Inside a robot's wrist body a short shaft drives a bevel gear. The shaft, its bearings and the gear must be set up on the bench and then go into the body from behind as one unit. This part holds them.

All in mm forward of the floor of a recess, 117 across and 10 deep, in the body's rear face:
- Body bores: 84 from 0 to 20, and 78 from 123 to 165; rough and 80 wide between them. Six M5 threads in the recess floor, on a 102 circle.
- Bearings: two of 35 x 62 x 14, at 95 to 109 and 157 to 171. The shaft's 39 mm shoulder lies between them.
- A 48 mm coupling turns behind the rear bearing.
- The gear, 77 across, sits right in front of the front bearing. It pushes about 2 kN sideways at 193, and some 0.5 kN backward.
- Grease all round; 4,000 a year.

Gear contact depends on the two bearings being in line with the body's bores. So the part is one sleeve turned from thick C45 tube, with both outer lands and both bearing seats ground in line.

Only two short lands touch the body's bores, 84.04 mm at the rear and 78.04 in front, each a light press. Between them the sleeve is 76 mm and clears the rough bore. The front land is the smaller, so it passes the rear bore freely. The gear, at 77 mm, passes the 78 bore too.

Inside, a 56 mm ridge separates the two 62 mm seats. The front bearing rests against it and passes on the gear's backward push. Behind the rear seat the bore opens to 64 mm for the bearing and the coupling.

The flange is 116 mm across and 9.5 thick, just under the recess's depth. Six M5 heads are sunk in it, so nothing stands out behind.

The model, in build123d:

```python
"""Bearing cartridge. z points forward, and the floor of the body's recess lies at z = 1055."""

import math
from collections import namedtuple
from build123d import *

Facing = namedtuple("Facing", "name side floor")
Seat = namedtuple("Seat", "name side floor d height at fit island", defaults=((0, 0), False, 0))
BackFace = namedtuple("BackFace", "name side level d island")
Undercut = namedtuple("Undercut", "name side floor d height at")
LineBore = namedtuple("LineBore", "name side floor d height cored at", defaults=((0, 0),))
Holes = namedtuple("Holes", "name side level spots d depth kind sunk fine", defaults=("drill", 0, 0))
DowelSlot = namedtuple("DowelSlot", "name side level at width length depth")
EdgeBreak = namedtuple("EdgeBreak", "name side level")
Turned = namedtuple("Turned", "start outer inner keyseats spline", defaults=((), (), None))


def polar(radius, angle, at=(0, 0)):
    return at[0] + radius * math.cos(math.radians(angle)), at[1] + radius * math.sin(math.radians(angle))


def ring(circle, count, first=0, at=(0, 0)):
    return [polar(circle / 2, first + 360 * k / count, at) for k in range(count)]


def oblong(a0, a1, b0, b1, radius=0):
    return [(a0, b0, radius), (a1, b0, radius), (a1, b1, radius), (a0, b1, radius)]


def sized(spots, d):
    return [(a, b, d) for a, b in spots]


STOCK = 3
LEAD_IN = 0.5
EDGE_BREAK = 0.4
PRESS = 0.02
PRESSURE_ANGLE = 20
SPLINE_PLAY = 0.04
PITCH = {4: 0.7, 5: 0.8, 6: 1, 8: 1.25, 10: 1.5, 12: 1.75, 16: 2, 20: 2.5, 24: 3}
CLEAR = {4: 4.5, 5: 5.5, 6: 6.6, 8: 9, 10: 11, 12: 13.5, 16: 17.5, 20: 24}
COUNTERBORE = {5.5: 10, 6.6: 11, 9: 14, 11: 17, 13.5: 20, 17.5: 26, 24: 25}


def spline_d(spline, modules):
    """The diameter so many modules outside a spline's pitch circle."""
    return spline.module * (spline.teeth + 2 * modules)


def pitch_of(holes):
    return holes.fine or PITCH[holes.d]


NECK_DEPTH, NECK_SLOPE, NECK_RADIUS = 1.5, 0.6, 0.8  # the depth counts in modules under the pitch circle
J4_OUTPUT = 1045
CARTRIDGE_SEATS, CARTRIDGE_FLANGE = (84, 78), 1055
CARTRIDGE = Turned(J4_OUTPUT + 0.5, [(116, CARTRIDGE_FLANGE), (CARTRIDGE_SEATS[0] + 2 * PRESS, 1073), (76, 1190), (CARTRIDGE_SEATS[1] + 2 * PRESS, 1210), (76, 1226)],
                   [(64, 1148), (62, 1164), (56, 1212), (62, 1226)])
CARTRIDGE_SCREWS = Holes("cartridge screws", "-Z", CARTRIDGE.start, ring(102, 6), CLEAR[5], CARTRIDGE_FLANGE - CARTRIDGE.start, sunk=5.5)
SIDES = {"+X": (1, 0, 0), "-X": (-1, 0, 0), "+Y": (0, 1, 0), "-Y": (0, -1, 0), "+Z": (0, 0, 1), "-Z": (0, 0, -1)}


def point(side, level, at=(0, 0)):
    xyz = list(at)
    xyz.insert("XYZ".index(side[-1]), level)
    return Vector(*xyz)


def facing(side, level=0, at=(0, 0)):
    return Plane(point(side, level, at), x_dir=(0, 1, 0) if side[-1] == "X" else (1, 0, 0), z_dir=SIDES[side])


def rounded(corners):
    """A closed path through corners: for each, where its arc begins, its middle and its end."""
    path = []
    for before, (a, b, radius), after in zip(corners[-1:] + corners[:-1], corners, corners[1:] + corners[:1]):
        here = Vector(a, b)
        if not radius:
            path.append((here, here, here))
            continue
        back, on = (Vector(*before[:2]) - here).normalized(), (Vector(*after[:2]) - here).normalized()
        half = math.acos(back.dot(on)) / 2
        leg = radius / math.tan(half)
        path.append((here + back * leg, here + (back + on).normalized() * (radius / math.sin(half) - radius), here + on * leg))
    return path


def belt(circles):
    """A closed path anticlockwise round circles; one with a negative radius presses it in from outside."""
    normals = [math.degrees(math.atan2(q[1] - p[1], q[0] - p[0]) - math.acos((p[2] - q[2]) / math.dist(p[:2], q[:2])))
               for p, q in zip(circles, circles[1:] + circles[:1])]
    path = []
    for (a, b, radius), first, last in zip(circles, normals[-1:] + normals[:-1], normals):
        wrap = (last - first) % 360 if radius > 0 else -((first - last) % 360)
        path.append(tuple(Vector(*polar(radius, first + wrap * part, (a, b))) for part in (0, 0.5, 1)))
    return path


def drawn(path, plane=Plane.XY):
    """The sketch of a closed path."""
    curves = []
    for (start, middle, end), following in zip(path, path[1:] + path[:1]):
        if (end - start).length > 1e-6:
            curves.append(Edge.make_three_point_arc(start, middle, end))
        if (following[0] - end).length > 1e-6:
            curves.append(Edge.make_line(end, following[0]))
    return plane.location * Face(Wire(curves))


def across(axis, level):
    """The plane square to an axis on which a spot has its plain coordinates."""
    return facing({"X": "+X", "Y": "-Y", "Z": "+Z"}[axis], level)


def slab(axis, start, end, path, draft=0, edge=0, both=False, mode=Mode.ADD):
    """A path extruded along an axis; edge rounds its far rim, or both rims."""
    way = point(axis, end - start).normalized()
    with BuildPart() as block:
        extrude(drawn(path, across(axis, start)), abs(end - start), dir=way, taper=draft)
        if edge:
            rims = block.edges().group_by(Axis((0, 0, 0), way))
            fillet(rims[-1] + rims[0] if both else rims[-1], edge)
    add(block.part, mode=mode)


def barrel(axis, corners, at=(0, 0), mode=Mode.ADD):
    """Corners (radius, level, fillet) revolved about a line along an axis."""
    way, out = point(axis, 1), Vector(1, 0, 0) if axis == "Z" else Vector(0, 0, -1)
    plane = Plane(point(axis, 0, at), x_dir=out, z_dir=out.cross(way))
    revolve(drawn(rounded(corners), plane), Axis(plane.origin, way), mode=mode)


def peg(axis, start, end, radius, at=(0, 0), edge=0, mode=Mode.ADD):
    barrel(axis, [(0, start, 0), (radius, start, 0), (radius, end, edge), (0, end, 0)], at, mode)


def contour(start, steps, inside=False):
    """(radius, z) along stepped diameters, with a lead-in on every outside corner."""
    out, points = -1 if inside else 1, []
    for k, (d, end) in enumerate(steps):
        rises = [LEAD_IN * 4 if n in (-1, len(steps)) else out * (d - steps[n][0]) for n in (k - 1, k + 1)]
        first, last = (LEAD_IN if d and rise > 3 * LEAD_IN else 0 for rise in rises)
        points += [(d / 2 - out * first, start), (d / 2, start + first), (d / 2, end - last), (d / 2 - out * last, end)]
        start = end
    return list(dict.fromkeys(points))


def diameter_at(shape, z):
    return next(d for d, end in shape.outer if z < end)


def turned(shape):
    bore = contour(shape.start, shape.inner or [(0, shape.outer[-1][1])], inside=True)
    barrel("Z", [(r, z, 0) for r, z in contour(shape.start, shape.outer) + bore[::-1]])
    for z, key in shape.keyseats:
        floor = diameter_at(shape, z) / 2 - key.in_shaft
        slab("X", floor, floor + key.height, key_path(key, z), mode=Mode.SUBTRACT)
    if spline := shape.spline:
        barrel("Z", neck_corners(spline), mode=Mode.SUBTRACT)
        cut_teeth(spline.module, spline.teeth, spline.start, spline.end, SPLINE_PLAY)


def neck_corners(spline):
    root, rise = spline_d(spline, -NECK_DEPTH) / 2, 4 * spline.module
    return [(root + rise, spline.start + rise / NECK_SLOPE, 0), (root, spline.start, NECK_RADIUS),
            (root, spline.neck, NECK_RADIUS), (root + rise, spline.neck - rise / NECK_SLOPE, 0)]


def cut_teeth(module, teeth, start, end, backlash):
    """A tooth lies on +x."""
    with BuildPart(mode=Mode.PRIVATE) as gap:
        slab("Z", start, end, tooth_gap(module, teeth, backlash))
    add([Rot(0, 0, (k + 0.5) * 360 / teeth) * gap.part for k in range(teeth)], mode=Mode.SUBTRACT)


def key_path(key, z=0):
    return belt([(0, z + way * (key.length - key.width) / 2, key.width / 2) for way in (1, -1)])


def slot_path(slot, wider=0):
    angle = math.degrees(math.atan2(slot.at[1], slot.at[0]))
    return belt(sized(ring(slot.length - slot.width, 2, angle, slot.at), slot.width / 2 + wider))


def keyway(bore, key, start, end):
    slab("Z", start, end, rounded(oblong(0, bore / 2 + key.in_hub, -key.width / 2, key.width / 2)), mode=Mode.SUBTRACT)


def drill_size(holes):
    """The drill's diameter, and how deep it goes at that diameter."""
    if holes.kind == "tap":
        return round(holes.d - pitch_of(holes) + 0.001, 1), holes.depth + 2 * pitch_of(holes)
    return {"ream": (holes.d - 0.3, holes.depth + 2), "spot": (holes.d, holes.depth), "drill": (holes.d, holes.depth + 0.5)}[holes.kind]


def hole_shape(holes):
    d, depth = drill_size(holes)
    steps = [(COUNTERBORE[holes.d], holes.sunk)] if holes.sunk else []
    steps += [(holes.d, holes.depth)] * (holes.kind in ("tap", "ream")) + [(d, depth)]
    corners, top = [(0, 0, 0)], 0
    for size, down in steps:
        corners += [(size / 2, -top, 0), (size / 2, -down, 0)]
        top = down
    with BuildPart() as hole:
        barrel("Z", corners + [(0, -depth - d / 2 * math.tan(math.radians(20)) * (holes.kind != "spot"), 0)])
    return hole.part


def cutter(cut):
    """The room that a facing, back face, undercut, bore, slot or seat takes."""
    axis, up = cut.side[1], 1 if cut.side[0] == "+" else -1
    with BuildPart() as room:
        if isinstance(cut, Facing):
            slab(axis, cut.floor, cut.floor + up * 20, rounded(oblong(-1500, 1500, -1500, 1500)))
        elif isinstance(cut, BackFace):
            barrel(axis, oblong(cut.island / 2, cut.d / 2 + 1, cut.level, cut.level - up * (STOCK + 1)))
        elif isinstance(cut, (Undercut, LineBore)):
            peg(axis, cut.floor, cut.floor + up * cut.height, cut.d / 2, cut.at)
        elif isinstance(cut, DowelSlot):
            slab(axis, cut.level, cut.level - up * cut.depth, slot_path(cut))
            slab(axis, cut.level, cut.level - up * LEAD_IN, slot_path(cut, LEAD_IN), draft=45)
        else:
            r, island, h = cut.d / 2, cut.island / 2, cut.height
            wall = [(r, h - LEAD_IN), (r + LEAD_IN, h)] if cut.fit and not island else [(r, h)]
            middle = [(island - LEAD_IN, h), (island, h - LEAD_IN)] if cut.fit and island else [(island, h)]
            barrel(axis, [(a, cut.floor + up * b, 0) for a, b in [(island, 0), (r, 0), *wall, *middle]], cut.at)
    return room.part


def open_edges(piece, cut):
    """The edges round a flat face at which the piece falls away."""
    up = Vector(SIDES[cut.side])
    level = [face for face in piece.faces().filter_by(facing(cut.side)) if abs((face.center() - point(cut.side, cut.level)).dot(up)) < 0.01]
    return [edge for face in level if face.normal_at().dot(up) > 0 for edge in face.outer_wire().edges()
            if not all(piece.is_inside(edge @ 0.5 - up * 0.05 + up.cross(edge % 0.5) * aside) for aside in (-0.3, 0.3))]


def machine(cuts):
    """Takes the faces and seats, and then the holes, out of the piece that is being built, and breaks its edges."""
    faces = [[cutter(cut)] for cut in cuts if isinstance(cut, Facing)]
    seats = [cutter(cut) for cut in cuts if isinstance(cut, (Seat, BackFace, Undercut, LineBore, DowelSlot))]
    shapes = [(cut, hole_shape(cut)) for cut in cuts if isinstance(cut, Holes)]
    holes = [facing(cut.side, cut.level, at).location * hole for cut, hole in shapes for at in cut.spots]
    for rooms in (*faces, seats, holes):
        if rooms:
            add(rooms, mode=Mode.SUBTRACT)
    if rims := [edge for cut in cuts if isinstance(cut, EdgeBreak) for edge in open_edges(solid(), cut)]:
        chamfer(list(dict.fromkeys(rims)), EDGE_BREAK)


def tooth_gap(module, teeth, backlash, parallel=False):
    """The path of one gap between involute teeth, about the x axis."""
    pitch, angle = module * teeth / 2, math.radians(PRESSURE_ANGLE)
    base, root, tip = pitch * math.cos(angle), pitch - 1.25 * module, pitch + 1.15 * module

    def flank(radius):
        roll = math.acos(base / radius)
        return Vector(*polar(radius, math.degrees((math.pi * module / 2 + backlash) / (2 * pitch) + math.tan(roll) - roll - math.tan(angle) + angle)))

    low = max(base, root)
    side = [flank(r) for r in (low, low + 0.4 * (tip - low), tip)]
    foot = Vector(root, side[0].Y) if parallel else side[0] * (root / low)
    half = [(foot,) * 3] * (base > root) + [tuple(side)]
    return half + [tuple(Vector(p.X, -p.Y) for p in arc[::-1]) for arc in half[::-1]]


shape = CARTRIDGE
cuts = [CARTRIDGE_SCREWS]
key = None

with BuildPart() as piece:
    turned(shape)
    machine(cuts)
    if key:
        keyway(shape.inner[0][0], key, shape.start, shape.inner[0][1])

result = piece.part
```
